Two identical caps close a 54 mm air cylinder in a valve actuator and hold its adjustable stops: 12,000 a year, 8.4 bar, −20 to +80 °C. From the bore's axis on the body's end face (y right, z up, from outside), the body spans y ±37.5 and z ±35.5, with M5 screws at (±24, 25.5) and (±21, −27.5) and 3 mm dowels at (−14, −31.9) and (9, 32.3); air arrives at (−29.5, −9) on one end and (29.5, −9) on the other, and a 1.8 mm seal cord runs at radius 29.5 and 4 mm round both places. The 53.4 mm piston enters by up to 1.9 mm and strikes, with 1.9 kN, a 26.5 mm long stop screw at (0, 2.5), which has an 8 mm sealing plunger 8.8 mm long, an M6 thread and a 10 mm nut, needs 4.4 mm of adjustment, and must be guarded from knocks.

Air arrives on opposite sides at the two ends. I give the cap a channel and a seal lobe on both sides, so one die serves both. At 12,000 a year that die pays, in A380; the sealing face, groove, holes and stop bore are machined afterwards.

The plate is 10 mm thick, with a 54.6 mm recess for the piston's crown and a 3 mm floor. Air pushes on the 2810 mm² inside the seal's line, both lobes included, with 0.84 × 2810 = 2.4 kN, about 590 N a screw.

The stop needs more length than the plate has. Its 8 mm bore starts in a boss inside the recess and ends 10.8 mm from the sealing face, and 7.7 mm of M6 thread follows. A lens-shaped fin carries that thread and holds a 15 mm well. The nut lies sunk in it, and the fin reaches past the screw's end on both sides. Cores hollow the fin, and pockets thin the plate outside the seal. Outer walls have 1.5° of draft and most cores 3.6°.

The part in CadQuery (millimetres):

```python
"""End cap. Die-cast end cap, faced, grooved, drilled and tapped."""

import math
import cadquery as cq

DEPTH = 75  # the body's width, along y
HEIGHT = 71  # over the top pad
SHOULDER_Z = 68.5
PAD_W = 40
LOWER_R = 10
UPPER_R = 2.5
AXIS_Z = 35.5  # the bore's axis above the body's underside, from which these heights count
BORE_D = 54
PASSAGE_Y, PASSAGE_Z = -29.5, 26.5
M6 = (6, 1, 5, 6.6)
DRILL_POINT = 140
CAST_STOCK = 0.5
CAP_T, CAP_WALL = 10, 3
CAP_EDGE_R = 1.8
CAP_DRAFT, CORE_DRAFT, CORE_R = 1.5, 3.6, 0.6
RECESS_D = BORE_D + 0.6
CHANNEL_L, CHANNEL_W, CHANNEL_DEPTH = 5, 2.8, 3.5  # from the passage into the recess
FIN_Z = 38  # its ridge above the body's underside
FIN_RISE = FIN_Z - AXIS_Z
FIN_TIP = 32  # the apex of its outline, which the stop screw's well cuts off
FIN_RIM_R = 28.5  # the fin's outline seen from above
FIN_SWELL = 2.75  # its half height grows with the root of the distance from the tip
FIN_RIDGES = [1.3, 2.1, 2.6, 2.7, 2.3, 1.6, 1.1, 1]  # radius of its ridge in each section: blunt at the tip, sharp at the plate
FIN_ROOT_R = 1.5
FIN_CORE_Y, FIN_CORE_TOP = 15.5, 20
FIN_CORE_ROOT, FIN_CORE_END = (7.5, 7), (4.2, 3.8)  # half width and half height
CAP_SEAL_R, CAP_SEAL_LOBE, CAP_SEAL_BLEND = 29.5, 4, 4  # the seal's centre line
CAP_GROOVE_W = 2.4
CAP_GROOVE_DEPTH = 1.4
CAP_SCREWS = [(side * y, z) for y, z in ((24, 61), (21, 8)) for side in (-1, 1)]
CAP_SCREW_SEAT = 4.5
CAP_HOLE_D, CAP_COUNTERBORE_D = 5.5, 9.7
CAP_POCKETS = [(33.6, 39.5, 5, 2.4, 6), (31.6, 50.5, 0, 6, 7), (33.1, 61.5, 5, 3.4, 7), (31.8, 13.5, 7, 5.6, 7), (8, 3, 3, 2, 6), (15, 66.8, 0, 2.8, 7)]  # y, z, length, width and depth
DOWELS = [(-14, 3.6), (9, 67.8)]  # across the bore from each other
DOWEL_D = 3
DOWEL_PLAY = 0.05
CAP_DOWEL_HOLE = 5
STOP_BOSS_D, STOP_BOSS_X = 12, 2.5
MOAT_R, MOAT_X = 9, 12  # hollows the fin round that boss
STOP_BORE_D, STOP_BORE_X, STOP_LEAD = 8, 10.8, 0.8
STOP_WELL_D, STOP_WELL_X = 15, 18.9
STOP_SEAT_D, STOP_SEAT_X = 12, 18.5  # spot face for the lock nut
WELL_DRAFT, WELL_RIM_R = 2.3, 0.5


def slope(angle):
    return math.tan(math.radians(angle))


def turned(points):
    """A solid of revolution about x from (radius, place along the axis); a third number rounds that corner."""
    flat = [(p[1], p[0]) for p in points]
    profile = cq.Sketch().polygon(flat + flat[:1])
    for corner, point in zip(flat, points):
        if len(point) > 2:
            profile = profile.reset().vertices(cq.selectors.NearestToPointSelector((*corner, 0))).fillet(point[2])
    return cq.Workplane("XY").placeSketch(profile.reset()).revolve(360, (0, 0, 0), (1, 0, 0))


def cored(length, width, depth, draft):
    """What a core of the die leaves free above z = 0: a drafted slot, or a round hole, this wide at its rounded floor."""
    mouth = width + 2 * depth * slope(draft)
    pocket = cq.Workplane("XY")
    if length:
        pocket = pocket.slot2D(length + mouth, mouth)
    else:
        pocket = pocket.circle(mouth / 2)
    return pocket.extrude(depth, taper=draft).faces(">Z").edges().fillet(CORE_R).val()


def reamed_hole(d, depth):
    """A blind dowel hole from x = 0, with its lead-in and the pilot drill's end."""
    pilot = DOWEL_D / 2 - 0.1
    return turned([(0, 0), (d / 2 + 0.3, 0), (d / 2, 0.3), (d / 2, depth), (pilot, depth), (pilot, depth + 0.6), (0, depth + 0.6 + pilot / slope(DRILL_POINT / 2))])


def outline():
    """The outline that body and caps share, as (y, z)."""
    foot = PAD_W / 2 + HEIGHT - SHOULDER_Z
    half = [(DEPTH / 2, 0), (DEPTH / 2, SHOULDER_Z), (foot, SHOULDER_Z), (PAD_W / 2, HEIGHT)]
    return (
        cq.Sketch()
        .polygon([*half, *[(-y, z) for y, z in reversed(half)], half[0]])
        .vertices(">Y or >>Y[-2]")
        .fillet(UPPER_R)
        .reset()
        .vertices("<Y")
        .fillet(LOWER_R)
        .reset()
    )


def fin_section(back, ridge):
    """The fin's lens-shaped section so far behind its tip: two flat arcs that meet in a rounded ridge."""
    wide, high = math.sqrt(back * (2 * FIN_RIM_R - back)), FIN_SWELL * math.sqrt(back)
    reach = wide - ridge
    drop = (reach**2 - (high - ridge) ** 2) / (2 * (high - ridge))
    y = reach + ridge * reach / math.hypot(reach, drop)
    z = ridge * drop / math.hypot(reach, drop)
    return (
        cq.Workplane("YZ", origin=(FIN_TIP - back, 0, FIN_RISE))
        .moveTo(y, z)
        .threePointArc((0, high), (-y, z))
        .threePointArc((-wide, 0), (-y, -z))
        .threePointArc((0, -high), (y, -z))
        .threePointArc((wide, 0), (y, z))
        .close()
        .val()
    )


def fin_core(side):
    """The hollow in one half of the fin."""
    floor = CAP_T - CAP_WALL
    return (
        cq.Workplane("YZ", origin=(floor, side * FIN_CORE_Y, FIN_RISE))
        .ellipse(*FIN_CORE_ROOT)
        .workplane(offset=FIN_CORE_TOP - floor)
        .center(-side, 0)
        .ellipse(*FIN_CORE_END)
        .loft()
        .faces(">X")
        .edges()
        .fillet(1.5)
    )


def cap_seal_line(grow=0):
    """The area inside the cap seal's centre line, or so much wider. It has a lobe on each side, so that one cap serves both ends."""
    lobe = cq.Vector(-PASSAGE_Y, PASSAGE_Z - AXIS_Z)
    far, near = CAP_SEAL_R + CAP_SEAL_BLEND, CAP_SEAL_LOBE + CAP_SEAL_BLEND
    spread = math.acos((far**2 + lobe.Length**2 - near**2) / (2 * far * lobe.Length))
    blends = []
    for way in (-1, 1):
        angle = math.atan2(lobe.y, lobe.x) + way * spread
        centre = cq.Vector(far * math.cos(angle), far * math.sin(angle))  # of the blend
        to_ring, to_lobe = centre.normalized() * -1, (lobe - centre).normalized()
        blends.append([centre + d * (CAP_SEAL_BLEND - grow) for d in (to_ring, (to_ring + to_lobe).normalized(), to_lobe)])
    low, high = blends
    half = [(p.x, p.y) for p in (*low, lobe + lobe.normalized() * (CAP_SEAL_LOBE + grow), *reversed(high))]
    ring = CAP_SEAL_R + grow
    points = [*half, (0, ring), *[(-y, z) for y, z in reversed(half)], (0, -ring), half[0]]
    area = cq.Workplane("YZ").moveTo(*points[0])
    for middle, end in zip(points[1::2], points[2::2]):
        area = area.threePointArc(middle, end)
    return area.close()


def on_cap(points):
    """Places on the body's end as (y, z), seen from the cap's origin on the bore's axis."""
    return [(y, z - AXIS_Z) for y, z in points]


def cap_casting():
    """The cap as it leaves the die, with stock on its sealing face."""
    parting = cq.Plane.named("YZ", origin=(-CAST_STOCK, 0, 0)).location
    inward = cq.Plane(origin=(0, 0, 0), xDir=(0, -1, 0), normal=(-1, 0, 0)).location
    cap = (
        cq.Workplane("YZ", origin=(-CAST_STOCK, 0, -AXIS_Z))
        .placeSketch(outline())
        .extrude(CAP_T + CAST_STOCK, taper=CAP_DRAFT)
        .faces(">X")
        .edges()
        .fillet(CAP_EDGE_R)
    )

    # Fin
    first, last = math.sqrt(0.6), math.sqrt(FIN_TIP - CAP_T + 1)
    sections = []
    for step, ridge in enumerate(FIN_RIDGES):
        back = (first + (last - first) * step / (len(FIN_RIDGES) - 1)) ** 2
        sections.append(fin_section(back, ridge))
    cap = cap.union(cq.Workplane(obj=cq.Solid.makeLoft(sections)))
    face = cap.faces("|X").faces(">X[1]").val()
    cap = cap.newObject(face.innerWires()[0].Edges()).fillet(FIN_ROOT_R)

    # Well for the stop screw's nut, and counterbores
    well = cored(0, STOP_WELL_D, FIN_TIP - STOP_WELL_X, WELL_DRAFT)
    cap = cap.cut(cq.Workplane(obj=well.moved(cq.Location((FIN_TIP, 0, FIN_RISE)) * inward)))
    cap = cap.faces("%CONE").faces(">X").edges("%BSPLINE").filter(lambda e: e.BoundingBox().ylen > 0.1).fillet(WELL_RIM_R)
    counterbore = cored(0, CAP_COUNTERBORE_D, CAP_T - CAP_SCREW_SEAT, CORE_DRAFT)
    for y, z in on_cap(CAP_SCREWS):
        cap = cap.cut(cq.Workplane(obj=counterbore.moved(cq.Location((CAP_T, y, z)) * inward)))

    # Recess for the piston's crown, round the stop screw's boss and the core of its bore
    floor = CAP_T - CAP_WALL
    boss, recess, core = STOP_BOSS_D / 2, RECESS_D / 2, STOP_BORE_D / 2 - 0.3
    cap = cap.cut(turned([(MOAT_R + FIN_RISE, -CAST_STOCK), (recess, -CAST_STOCK), (recess - (floor + CAST_STOCK) * slope(CORE_DRAFT), floor, 1.5), (MOAT_R + FIN_RISE, floor)]))
    moat = turned([(0, -CAST_STOCK), (2 * MOAT_R, -CAST_STOCK), (2 * MOAT_R, floor),
                   (MOAT_R + (MOAT_X - floor) * slope(CORE_DRAFT + 1), floor, 1), (MOAT_R, MOAT_X, 0.8), (boss + (MOAT_X - STOP_BOSS_X) * slope(CORE_DRAFT + 1), MOAT_X, 0.8),
                   (boss, STOP_BOSS_X, 0.6), (core, STOP_BOSS_X), (core - 0.5, STOP_BORE_X - 0.3, 0.6), (M6[2] / 2 - 0.25, STOP_BORE_X - 0.3),
                   (M6[2] / 2 - 0.7, STOP_WELL_X - 1.4, 0.6), (0, STOP_WELL_X - 1.4)])
    cap = cap.cut(moat.translate((0, 0, FIN_RISE)))

    # Cores in the fin and round the seal's land
    for side in (-1, 1):
        cap = cap.cut(fin_core(side))
        for y, z, length, width, depth in CAP_POCKETS:
            place = parting * cq.Location((side * y, z - AXIS_Z, 0), (0, 0, 1), 90 if y > CAP_SEAL_R else 0)
            cap = cap.cut(cq.Workplane(obj=cored(length, width, depth + CAST_STOCK, CORE_DRAFT).moved(place)))

        # Air channel from the lobe into the recess
        mouth = cq.Vector(side * PASSAGE_Y, PASSAGE_Z - AXIS_Z)
        turn = cq.Location((0, 0, 0), (0, 0, 1), math.degrees(math.atan2(mouth.y, mouth.x)))
        place = parting * turn * cq.Location((mouth.Length - CHANNEL_L / 2, 0, 0))
        cap = cap.cut(cq.Workplane(obj=cored(CHANNEL_L, CHANNEL_W, CHANNEL_DEPTH + CAST_STOCK, CORE_DRAFT + 1).moved(place)))
    return cap


cap = cap_casting().cut(cq.Workplane("YZ").rect(2 * DEPTH, 2 * HEIGHT).extrude(-2 * CAST_STOCK))

# seal groove
groove = cap_seal_line(CAP_GROOVE_W / 2).extrude(CAP_GROOVE_DEPTH).cut(cap_seal_line(-CAP_GROOVE_W / 2).extrude(CAP_GROOVE_DEPTH))
cap = cap.cut(groove)

cap = cap.cut(cq.Workplane("YZ").pushPoints(on_cap(CAP_SCREWS)).circle(CAP_HOLE_D / 2).extrude(CAP_T))
for y, z in on_cap(DOWELS):
    cap = cap.cut(reamed_hole(DOWEL_D + DOWEL_PLAY, CAP_DOWEL_HOLE).translate((0, y, z)))

bore = STOP_BORE_D / 2
stop = turned([(0, STOP_BOSS_X), (bore + STOP_LEAD * slope(30), STOP_BOSS_X), (bore, STOP_BOSS_X + STOP_LEAD), (bore, STOP_BORE_X), (M6[0] / 2, STOP_BORE_X), (M6[0] / 2, STOP_SEAT_X),
               (STOP_SEAT_D / 2, STOP_SEAT_X), (STOP_SEAT_D / 2, STOP_WELL_X), (0, STOP_WELL_X)])
cap = cap.cut(stop.translate((0, 0, FIN_RISE)))

result = cap
```
